Close the rear of a servo motor's encoder housing against spray (IP64), so that a fitter can open it for service. From the joint face and shaft axis, with y up and z forward along the shaft: the housing has a lobed section 155 mm across the flats and four short pilot arcs of 137 mm, 3 mm high. Its M4 threads lie at (70, 33), repeated every 90°, and take 9 mm of a 16 mm cap screw. The housing's own screws sit in open pockets round (71, -33.5), also repeated every 90°, and the seal must pass inside these. The encoder, 58 mm across, stands 16.6 mm into this part, and wires run up to 50 mm above the axis in the first 11 mm. A signal module hangs over the top, 79 mm above the axis, and its socket ends 49 mm behind the joint when it points to the rear; the module can be turned through 180°. A 1.5 mm rubber gasket lies in the joint. 10,000 a year.

Only the middle has to be deep: the encoder needs 16.6 mm, the screwed corners far less. So the two side lobes are 13 mm thick, and a band 102 mm wide, which takes in the top and bottom lobes, rises between them to a crown at 39.5 mm. That leaves 19 mm free behind the encoder, more than it needs, but while the module's socket points to the rear it stands further back, so the cover adds nothing to the motor's length. With the module turned away, the cover stands rearmost and the spare depth does count.

The part is die-cast in A380 with walls of about 3.5 mm and cored screw holes. The head seats lie 7 mm from the joint, which leaves 9 mm of a 16 mm screw for the thread and sinks the heads below the surface. The top and bottom screws go in through the band, in wells 24 mm deep, and need the long end of the key.

Only the joint is machined: the rim is faced, and a 137.1 mm bore takes the pilot arcs. The gasket lies in a recess 1.2 mm deep, so the screws pull metal to metal and can't crush it.

CAD program (build123d, mm):

```python
"""Cover."""

import functools
from math import cos, radians, sin, sqrt, tan
from build123d import *

HALF = 77.5
LOBE_HALF = 38.3
VALLEY = 51.5
LOBE_R, VALLEY_R = 4, 8
DRAFT, CORE_DRAFT = 1, 2
STOCK = 0.6
COVER_L = 39.5
TIE_AT = (70, 33)
CASE_AT = (71, -33.5)
CASE_HOLE = 5.5
COVER_HOLE = 4.5
COVER_SINK = 8
COVER_GRIP = 7
ROOM_D = 135
WINDOW_NARROW = 23.5
WINDOW_TOP = 72.5
CASE_BAY = (57.5, 38, 4.8)
CASE_WINDOW = 25
THREAD_RIB = 6
UNDER_RIB = 66.5
LEAD_IN = 0.5
PILOT_D = 137
PILOT_H = 3
PILOT_PLAY = 0.1
PILOT_SEAT_L = PILOT_H + 0.3
GASKET_ROOM = 1.2
GASKET_RIM = 1.5
GASKET_NOTCH = (65, 28)
COVER_LOBE_L, COVER_BAND, CROWN_R, COVER_EDGE = 13, 102, 300, 2.5
COVER_WALL = 3.5
FOOT_SCREWS = 22.6


def turned(point, angle):
    """A point turned about the origin."""
    a = radians(angle)
    return (point[0] * cos(a) - point[1] * sin(a), point[0] * sin(a) + point[1] * cos(a))


def pinwheel(point):
    return [turned(point, 90 * k) for k in range(4)]


def flanks(point):
    """A point on each of the lobes' eight flanks."""
    return pinwheel(point) + pinwheel((point[0], -point[1]))


def lean(depth, angle=DRAFT):
    return depth * tan(radians(angle))


def spun(profile):
    """The solid of revolution of (radius, z) points about z."""
    with BuildPart() as solid:
        with BuildSketch(Plane.XZ):
            Polygon(*profile, align=None)
        revolve(axis=Axis.Z)
    return solid.part


def pin(d, z0, z1, angle=CORE_DRAFT):
    """A drafted round, d across at z0 and widening toward z1."""
    return spun([(0, z0), (d / 2, z0), (d / 2 + lean(abs(z1 - z0), angle), z1), (0, z1)])


def drafted(sketch, z0, z1, angle, edge=0):
    """A sketch drawn out from z0 to z1, narrowing by the draft angle (widening, if that is negative), its far edge rounded."""
    way = 1 if z1 > z0 else -1
    with BuildPart() as prism:
        extrude(Plane.XY.offset(z0) * sketch, amount=abs(z1 - z0), dir=(0, 0, way))
        draft(prism.faces().filter_by(Plane.XY, reverse=True), Plane((0, 0, z0), z_dir=(0, 0, way)), angle)
        if edge:
            fillet(prism.faces().sort_by(Axis.Z)[-1 if way > 0 else 0].edges(), edge)
    return prism.part


def lobes(inset=0.0):
    """The body's section."""
    with BuildSketch() as section:
        corners = [(HALF, -LOBE_HALF), (HALF, LOBE_HALF), (VALLEY, VALLEY)]
        Polygon(*[turned(p, 90 * k) for k in range(4) for p in corners], align=None)
        by_reach = section.vertices().sort_by_distance((0, 0, 0))
        fillet(by_reach[4:], LOBE_R)
        fillet(section.vertices().sort_by_distance((0, 0, 0))[:4], VALLEY_R)
        if inset:
            offset(amount=-inset)
    return section.sketch


def slice_blank(length):
    """A cast slice of the body with stock on its front face, drafted toward the rear."""
    return drafted(lobes(), STOCK, -length, DRAFT)


def lobed_room(windows, bay):
    """The hollow of a slice: round in the middle, with a bay in each flank and windows (lobe, from, to, reach) into the lobes."""
    with BuildSketch() as room:
        Circle(ROOM_D / 2)
        for lobe, start, end, reach in windows:
            with Locations(Rot(0, 0, 90 * lobe) * Pos(0, start)):
                RectangleRounded(reach, end - start, 3, align=Align.MIN)
        with Locations(*flanks(bay[:2])):
            Circle(bay[2])
        fillet([v for v in room.vertices() if abs(Vector(v).length - ROOM_D / 2) < 0.01], 1.5)
    return room.sketch


def windows(start, end, foot=None):
    """A window in each lobe. The cover carries no foot, so foot stays None and the lines below the first return aren't used."""
    if foot is None:
        return [(lobe, start, end, WINDOW_TOP) for lobe in range(4)]
    low, high, half = -foot - FOOT_SCREWS / 2, -foot + FOOT_SCREWS / 2, THREAD_RIB / 2
    top = [(low + half, high - half), (high + half, end) if foot > 0 else (start, low - half)]
    return [*[(lobe, start, end, WINDOW_TOP) for lobe in (0, 2, 3)], *[(1, *span, WINDOW_TOP) for span in top]]


def pilot_seat():
    """What the lathe takes off a front face: the rim round the gasket, and the seat for a pilot."""
    r = (PILOT_D + PILOT_PLAY) / 2
    return spun([(0, 2), (100, 2), (100, 0), (r + LEAD_IN + GASKET_ROOM, 0), (r, -GASKET_ROOM - LEAD_IN), (r, -PILOT_SEAT_L), (0, -PILOT_SEAT_L)])


def rounded_outline(corners):
    with BuildSketch() as outline:
        Polygon(*[c[:2] for c in corners], align=None)
        for x, y, r in corners:
            fillet(outline.vertices().sort_by_distance((x, y, 0))[0], r)
    return outline.sketch


def gasket_corners(play):
    """The outline inside a slice's rim, notched round the screws, as (x, y, radius)."""
    inset, slope = GASKET_RIM + play, (VALLEY - LOBE_HALF) / (HALF - VALLEY)
    x, y, drop = GASKET_NOTCH[0] - play, GASKET_NOTCH[1] - play, inset * sqrt(1 + slope**2)
    half = [(HALF - inset, y, 1.5), (x, y, 5 + play), (x, LOBE_HALF + slope * (HALF - x) - drop, 1.5)]
    valley = VALLEY - drop / (1 + slope)
    lobe = [*[(u, -v, r) for u, v, r in reversed(half)], *half, (valley, valley, VALLEY_R)]
    return [(*turned((u, v), 90 * k), r) for k in range(4) for u, v, r in lobe]


def gasket_recess():
    return drafted(rounded_outline(gasket_corners(0)), STOCK, -GASKET_ROOM, 4)


def case_room(foot=None):
    under_rib = [] if foot is None else [(1, WINDOW_NARROW - 8, WINDOW_NARROW + 3, UNDER_RIB)]
    return lobed_room(windows(-CASE_WINDOW, CASE_WINDOW, foot) + under_rib, CASE_BAY)


def crown(apex, radius):
    """All that lies in front of the cover's arched back."""
    ends = apex + radius - sqrt(radius**2 - 100**2)
    with BuildPart() as arch:
        with BuildSketch(Plane.YZ):
            with BuildLine():
                ThreePointArc((-100, ends), (0, apex), (100, ends))
                Polyline((100, ends), (100, 20), (-100, 20), (-100, ends))
            make_face()
        extrude(amount=100, both=True)
    return arch.part


@functools.cache
def cover_casting():
    with BuildSketch() as outline:
        add(lobes())
        Rectangle(COVER_BAND, 200, mode=Mode.INTERSECT)
        fillet([v for v in outline.vertices() if abs(abs(v.X) - COVER_BAND / 2) < 0.01], LOBE_R)
    with BuildPart() as band:
        add(drafted(outline.sketch, STOCK, -COVER_L - 1, DRAFT))
        add(crown(-COVER_L, CROWN_R), mode=Mode.INTERSECT)
        fillet(band.faces().sort_by(Axis.Z)[0].outer_wire().edges(), COVER_EDGE)
    with BuildSketch() as between:
        Rectangle(COVER_BAND - 2 * COVER_WALL, 200)
    with BuildPart() as hollow:
        add(drafted(between.sketch, STOCK, -COVER_L, CORE_DRAFT))
        add(crown(-COVER_L + COVER_WALL, CROWN_R - COVER_WALL), mode=Mode.INTERSECT)
        with Locations((0, 0, COVER_WALL - COVER_LOBE_L)):
            Box(200, 200, COVER_LOBE_L, align=(Align.CENTER, Align.CENTER, Align.MIN))
        add(drafted(case_room(), STOCK, -COVER_L, CORE_DRAFT), mode=Mode.INTERSECT)
    with BuildPart() as casting:
        add(slice_blank(COVER_LOBE_L))
        add(band.part)
        add(hollow.part, mode=Mode.SUBTRACT)
        add(gasket_recess(), mode=Mode.SUBTRACT)
        with Locations(*pinwheel(TIE_AT)):
            add(pin(COVER_HOLE, -COVER_GRIP, STOCK, 3), mode=Mode.SUBTRACT)
            add(pin(COVER_SINK, -COVER_GRIP, -COVER_L), mode=Mode.SUBTRACT)
        for x, y in pinwheel(CASE_AT):
            with Locations((x, y)):
                add(pin(CASE_HOLE, -27 if abs(y) > abs(x) else -COVER_LOBE_L + COVER_WALL, STOCK), mode=Mode.SUBTRACT)
    return casting.part


with BuildPart() as cover:
    add(cover_casting())
    add(pilot_seat(), mode=Mode.SUBTRACT)

result = cover.part
```
